The body is the pressure tube and backbone of a small oil cylinder, rated at 7 MPa and tested at 10.5 MPa, with magnetic switches on one side that sense the piston through its wall; 600 are needed a year. From the front face along the bore axis, a gland reaches 24 mm in, with an M22 × 1 thread that ends at 8 mm, and seals in a 20 mm bore at 12.5 to 14.5 mm, the piston sweeps from 24 to 92 mm, and a cover's spigot fills the rest to the rear face at 97 mm; a G 1/8 fitting, with a bleeder, enters from above at 20 mm. Each end takes four M5 screws on 20 × 33 mm, up to 11 mm deep, and a 3 mm dowel 16.5 mm below the axis, while the switch side takes M3 screws at 26.5 and 60.5 mm, 12 mm below the axis, and at 58.5 and 92.5 mm, 12 mm above.

The switches rule out a magnetic wall, so the body is 6061-T6. At 600 a year it is milled from flat bar.

The section is 30 × 42 mm: 5 mm of wall beside the bore, and 2 mm outside the M5 threads at top and bottom. Between the bore and the open air the thinnest wall is 3.2 mm, beside the bleeder. Taken all round, it sees 10.5 × 10 / 3.2 = 33 MPa in the test, against a yield near 275.

The piston's seal and guide rub on the bore, so this is honed, hard anodised and polished; it is honed slightly oversize because the coat closes it. A 30° cone widens the rear end to 21 mm and eases the seals in.

The port is drilled right through into the bore, behind the gland's seal. The bleeder meets it from the switch side through a 1.5 mm drilling, with a cone on which a ball can seat.

The part in CadQuery (millimetres):

```python
"""Body."""

import math
import cadquery as cq

BORE = 20
M3 = (3, 0.5, 2.5)
M4 = (4, 0.7, 3.3)
M5 = (5, 0.8, 4.2)
M22F = (22, 1, 21)
PIPE = (9.728, 0.907, 8.7)
POINT = 140  # drill point
WIDTH = 30
HEIGHT = 42
BODY_L = 97
EDGE = 0.3
BOLT_Y = 20
BOLT_Z = 33
BOLT_TAP, BOLT_DRILL = 12.5, 14.5
GLAND_TAP, GLAND_DRILL = 9.5, 11
LEAD_IN, LEAD_ANGLE = 0.5, 30  # cones that ease the seals into the bore
LEAD_L = LEAD_IN / math.tan(math.radians(LEAD_ANGLE))
DOWEL_Z = -BOLT_Z / 2
DOWEL_HOLE, DOWEL_SEAT, DOWEL_DRILL_D, DOWEL_DRILL = 2.98, 5.5, 2.8, 6.2  # reamed for a press fit
BODY_PORT_X = 20
PORT_TAP, PORT_DRILL, SPOT_FACE_D, SPOT_FACE_DEPTH = 10.5, 14.5, 15, 0.1
BODY_BLEED_Z = 12.5
BLEED_TAP, BLEED_DRILL, BLEED_POINT, BLEED_DUCT, BLEED_DEPTH = 6.4, 7.5, 118, 1.5, 14
SWITCHES_X = 59.5
BAR_X = 16
BAR_Z = 12
BAR_PITCH = 34
BAR_TAP = 5.5
BAR_DRILL = 7
BOLTS = [(y * BOLT_Y / 2, z * BOLT_Z / 2) for y, z in ((-1, 1), (1, 1), (1, -1), (-1, -1))]
BAR_SCREWS = [(SWITCHES_X + side * (BAR_X + end * BAR_PITCH / 2), side * BAR_Z) for side in (-1, 1) for end in (-1, 1)]


def point_length(d, angle=POINT):
    """Length of the cone that a drill leaves."""
    return d / 2 / math.tan(math.radians(angle / 2))


def half_section(*steps):
    """The half section of a round piece about X, from (x, diameter) corners."""
    return cq.Workplane("XY").polyline([(x, d / 2) for x, d in steps]).close()


def drilling(d, depth, angle=POINT):
    """The room of a blind hole, from z = 0 down."""
    return (
        cq.Workplane("XZ")
        .polyline([(0, 0), (0, -depth - point_length(d, angle)), (d / 2, -depth), (d / 2, 0)])
        .close()
        .revolve(360, (0, 0, 0), (0, 1, 0))
    )


def tapping(thread, tapped, drilled, angle=POINT):
    """The room of a blind tapped hole, from z = 0 down."""
    core = drilling(thread[2], drilled, angle)
    return core.union(cq.Workplane("XY").circle(thread[0] / 2).extrude(-tapped))


def dowel_hole():
    """The room of a dowel's reamed seat, from z = 0 down."""
    core = drilling(DOWEL_DRILL_D, DOWEL_DRILL)
    r = DOWEL_HOLE / 2
    seat = (
        cq.Workplane("XZ")
        .polyline([(0, 0), (0, -DOWEL_SEAT), (r, -DOWEL_SEAT), (r, -EDGE), (r + EDGE, 0)])
        .close()
        .revolve(360, (0, 0, 0), (0, 1, 0))
    )
    return core.union(seat)


def oilway(x, bleed_z):
    """The room of a spot-faced port in the top face, and of its bleeder from the side."""
    port = tapping(PIPE, PORT_TAP, PORT_DRILL).union(
        cq.Workplane("XY").circle(SPOT_FACE_D / 2).extrude(-SPOT_FACE_DEPTH)
    )
    seat, vent = tapping(M4, BLEED_TAP, BLEED_DRILL, BLEED_POINT), drilling(BLEED_DUCT, BLEED_DEPTH)
    bleeder = seat.union(vent).rotate((0, 0, 0), (1, 0, 0), 90)
    return port.translate((x, 0, HEIGHT / 2)).union(bleeder.translate((x, -WIDTH / 2, bleed_z)))


oil, bolt, screw = oilway(BODY_PORT_X, BODY_BLEED_Z), tapping(M5, BOLT_TAP, BOLT_DRILL), tapping(M3, BAR_TAP, BAR_DRILL)
dowel, ends = dowel_hole(), ((0, -90), (BODY_L, 90))
bore = half_section((0, 0), (0, M22F[0]), (GLAND_TAP, M22F[0]), (GLAND_TAP, M22F[2]), (GLAND_DRILL, M22F[2]),
                    (GLAND_DRILL + LEAD_L, BORE), (BODY_L - LEAD_L, BORE), (BODY_L, BORE + 2 * LEAD_IN), (BODY_L, 0))
body = (
    cq.Workplane("XY")
    .box(BODY_L, WIDTH, HEIGHT, centered=(False, True, True))
    .edges("|X")
    .chamfer(EDGE)
    .cut(bore.revolve(360, (0, 0, 0), (1, 0, 0)))
    .cut(oil)
)
for x, turn in ends:
    end_bolt = bolt.rotate((0, 0, 0), (0, 1, 0), turn)
    for y, z in BOLTS:
        body = body.cut(end_bolt.translate((x, y, z)))
    body = body.cut(dowel.rotate((0, 0, 0), (0, 1, 0), turn).translate((x, 0, DOWEL_Z)))
side_screw = screw.rotate((0, 0, 0), (1, 0, 0), 90)
for x, z in BAR_SCREWS:
    body = body.cut(side_screw.translate((x, -WIDTH / 2, z)))

result = body
```
